- Bears the rear ends of a toy's gear shafts and guides the rack that drives them. Datum: y = 0 is the rack's middle, front toward −y; z up from the table, x = 0 the middle.
- Gears fill y = −42 to −35. Shafts, 3 mm steel: two at (±32, 42.5) and two at (±20.4, 39.6), ending at y = −32; one at (0, 34.4), running on to a pinion that starts at y = −3. A hub on this last shaft, 7 across, reaches from the gears back to y = −27.8.
- Four bosses, 5.8 across, end at y = −35 at (±24, 53) and (±26, 23), for 2.6 mm screws.
- The rack is 6 thick, with its back at x = 9.4, and slides 10 mm down. It pushes the pinion with 8 N.
- The rack's spring seat has its front face at y = −7, about x = 28, from z = 41 down to 31. It is 14 wide, but from x = 24.8 to 31.2 a wing on it and a hook of the socket stand out forward, to y = −14.6.
- A socket below, its roof at z = 14, is screwed on at (±17.5, 19) with its lugs' front at y = −20.
- Greased, indoors, 300,000 a year.

Four shafts end right behind the gears, but the fifth goes on for some 30 mm. With its bearing in a flat plate, the pinion would overhang by that much and tilt out of mesh. So the plate grows a hood that reaches back to y = −3.25, with a bearing 4 mm long in its roof, right in front of the pinion.

The roof also guides the rack's front with 0.25 of play. A rib on it, 0.2 behind the rack's back, keeps the teeth from being pushed out of mesh. The separating force is only 8 × tan 20° = 2.9 N.

It is injection moulded in ABS. The plate is 2 mm with a 3 mm rim for stiffness, and the hood is a hollow 2 mm shell that draws with the plate. Shallow rings fit over the four bosses and line up all five bearings. Bores are 3.2, with lead-ins where shafts enter. Two long bosses take the socket's screws, and one thin rib guides the spring seat.

CAD program (FreeCAD, mm):

```python
"""Gear cover."""

import math
import FreeCAD as App
import Part
from FreeCAD import Vector

WALL = 2
RIB = 1.3
DRAFT = 1
CORE_DRAFT = 0.6
PLAY = 0.25
FIT = 0.1
LIP_H = 1.5
LEAD_IN = 0.3
SCREW_L = 12
PILOT_D, CLEAR_D, BOSS_D = 2.1, 2.9, 5.8
EYE_X = 32
EYE_Z = 42.5
MODULE = 1
GEAR_W = 6
DRIVE_TEETH = 30
SMALL_TEETH = 12
BEARING_D = 3.2
HUB_D = 7
COVER_Y = -35
COVER = [(29, 10, 6), (40, EYE_Z, 6), (28, 58.5, 5)]
COVER_SCREWS = [(side * x, z) for x, z in ((24, 53), (26, 23)) for side in (-1, 1)]
COVER_RIM_H, HOOD_X, HOOD_TOP, HOOD_R = 3, (-7, 12.5), 43, 3
STROKE = 10
TONGUE_W = 14
SEAT_GUIDE_X = 23  # the rib in front of the spring seat
RACK_BACK_X = 9.4
ARM_Z = 52
SPRING_FITTED = 27
SOCKET_H = 14
SOCKET_SCREWS = [(side * 17.5, 19) for side in (-1, 1)]
SOCKET_LUG_Y = -20
FORWARD = Vector(0, -1, 0)
BACK = Vector(0, 1, 0)


def slope(degrees):
    return math.tan(math.radians(degrees))


def spaced(teeth_a, teeth_b, module=MODULE):
    return module * (teeth_a + teeth_b) / 2


def toward(centre, distance, degrees):
    return centre[0] + distance * math.cos(math.radians(degrees)), centre[1] + distance * math.sin(math.radians(degrees))


TRAIN_L = spaced(DRIVE_TEETH, SMALL_TEETH) + spaced(SMALL_TEETH, SMALL_TEETH)
TRAIN_RISE = math.degrees(math.acos(EYE_X / TRAIN_L))
TRAIN_ANGLES = (180 - TRAIN_RISE, TRAIN_RISE)
DRIVE = (0, EYE_Z - EYE_X * slope(TRAIN_RISE))
IDLERS = [toward(DRIVE, spaced(DRIVE_TEETH, SMALL_TEETH), a) for a in TRAIN_ANGLES]
EYES = [(-EYE_X, EYE_Z), (EYE_X, EYE_Z)]
RACK_GUIDE_Y = GEAR_W / 2 + PLAY
SEAT_Z = SOCKET_H + SPRING_FITTED
SEAT_TRACK = (SEAT_Z - STROKE - 1, SEAT_Z + WALL)
SEAT_GUIDE_Y = TONGUE_W / 2 + PLAY


def rounds(places, d, y, length, way=FORWARD):
    return [Part.makeCylinder(d / 2, length, Vector(x, y, z), way) for x, z in places]


def panel(x0, x1, z0, z1, y):
    return Part.makePolygon([Vector(x0, y, z0), Vector(x1, y, z0), Vector(x1, y, z1), Vector(x0, y, z1), Vector(x0, y, z0)])


def drafted_panel(x0, x1, z0, z1, y0, y1, taper):
    """A block from y0 to y1 that narrows by the taper on all four sides."""
    inset = abs(y1 - y0) * slope(taper)
    return Part.makeLoft([panel(x0, x1, z0, z1, y0), panel(x0 + inset, x1 - inset, z0 + inset, z1 - inset, y1)], True, True)


def pilots(places, y, depth, way, d=PILOT_D):
    """Drafted pilot holes with a lead-in, from the plane along the way."""
    r = d / 2
    holes = []
    for x, z in places:
        mouth = Vector(x, y, z)
        holes.append(Part.makeCone(r + LEAD_IN, r, LEAD_IN, mouth, way))
        holes.append(Part.makeCone(r, r - depth * slope(CORE_DRAFT), depth - LEAD_IN, mouth + way * LEAD_IN, way))
    return holes


def outline(corners, y, inset=0.0):
    """An outline of lines and arcs, from its corners (x, z, length of rounding), moved in by the inset."""
    points = [Vector(x, y, z) for x, z, length in corners]
    arcs = []
    for i, (x, z, length) in enumerate(corners):
        way_in = (points[i] - points[i - 1]).normalize()
        way_out = (points[(i + 1) % len(points)] - points[i]).normalize()
        turn = way_in.getAngle(way_out)
        corner = points[i] + FORWARD.cross(way_in + way_out) * (inset / (1 + way_in.dot(way_out)))
        length = length - inset * math.tan(turn / 2)
        start, end = corner - way_in * length, corner + way_out * length
        middle = corner + (way_out - way_in) * (length / (2 + 2 * math.cos(turn / 2)))
        arcs.append((start, middle, end))
    ring = []
    for arc, after in zip(arcs, arcs[1:] + arcs[:1]):
        ring.append(Part.Arc(*arc).toShape())
        ring.append(Part.LineSegment(arc[2], after[0]).toShape())
    return Part.Wire(ring)


def drafted_outline(corners, y0, y1, inset, taper):
    end_inset = inset + abs(y1 - y0) * slope(taper)
    return Part.makeLoft([outline(corners, y0, inset), outline(corners, y1, end_inset)], True, True)


def seat_guide(side, root_y, tie_x):
    """A rib in front of the spring seat (-1), tied to the wall at tie_x. With its twin behind the seat (1), on another part, it keeps the rack from cocking fore and aft"""
    edge, middle = side * SEAT_GUIDE_Y, sum(SEAT_TRACK) / 2
    rib = drafted_panel(SEAT_GUIDE_X, SEAT_GUIDE_X + RIB, *SEAT_TRACK, edge, root_y, -CORE_DRAFT)
    tie = drafted_panel(tie_x, SEAT_GUIDE_X + RIB / 2, middle - RIB, middle + RIB if False else middle, edge, root_y, -CORE_DRAFT)
    return rib.fuse(tie)


def hood(inset=0.0):
    z0 = SOCKET_H + 2 * PLAY
    corners = [(HOOD_X[0], z0, HOOD_R), (HOOD_X[1], z0, HOOD_R), (HOOD_X[1], HOOD_TOP, HOOD_R), (HOOD_X[0], HOOD_TOP, HOOD_R)]
    depth = -RACK_GUIDE_Y - COVER_Y - WALL
    y = -RACK_GUIDE_Y - inset
    return drafted_outline(corners, y, y - depth, inset, -DRAFT)


def make_gear_cover():
    """Bears the shafts' rear ends; its hood reaches back to the rack and guides it"""
    roof, floor = -RACK_GUIDE_Y, COVER_Y + WALL
    corners = COVER + [(-x, z, length) for x, z, length in reversed(COVER)]
    cover = Part.Face(outline(corners, COVER_Y)).extrude(BACK * WALL)
    rim = drafted_outline(corners, floor, floor + COVER_RIM_H, 0, CORE_DRAFT)
    rim = rim.cut(drafted_outline(corners, floor, floor + COVER_RIM_H, RIB, -CORE_DRAFT))
    cover = cover.fuse([rim] + rounds(COVER_SCREWS, BOSS_D + PLAY + 2 * RIB, COVER_Y, LIP_H))
    cover = cover.cut(rounds(COVER_SCREWS, BOSS_D + PLAY, COVER_Y, LIP_H))
    cover = cover.fuse(hood()).cut(hood(WALL))

    guide_x = RACK_BACK_X + 2 * FIT
    guide = drafted_panel(guide_x, guide_x + WALL, SOCKET_H + HOOD_R + 1, ARM_Z - STROKE - 1, roof, roof + GEAR_W + PLAY, CORE_DRAFT)
    boss_l = SOCKET_LUG_Y - COVER_Y - WALL
    bosses = [Part.makeCone(BOSS_D / 2, BOSS_D / 2 + boss_l * slope(CORE_DRAFT), boss_l, Vector(x, SOCKET_LUG_Y, z), FORWARD) for x, z in SOCKET_SCREWS]
    cover = cover.fuse(rounds([DRIVE], HUB_D, roof, 2 * WALL) + [guide, seat_guide(-1, floor, HOOD_X[1] - WALL / 2)] + bosses)

    cover = cover.cut(pilots(SOCKET_SCREWS, SOCKET_LUG_Y, SCREW_L, FORWARD))
    cover = cover.cut(
        rounds([DRIVE], BEARING_D, roof, 2 * WALL)
        + rounds([*EYES, *IDLERS], BEARING_D, COVER_Y, WALL, BACK)
        + rounds(COVER_SCREWS, CLEAR_D, COVER_Y, WALL, BACK)
    ).removeSplitter()
    bores = [e for e in cover.Edges if isinstance(e.Curve, Part.Circle) and abs(e.Curve.Radius - BEARING_D / 2) < 0.01]
    return cover.makeChamfer(LEAD_IN, [e for e in bores if min(abs(e.CenterOfMass.y - y) for y in (COVER_Y, roof - 2 * WALL)) < 0.01])


result = make_gear_cover()
Part.show(result)
```
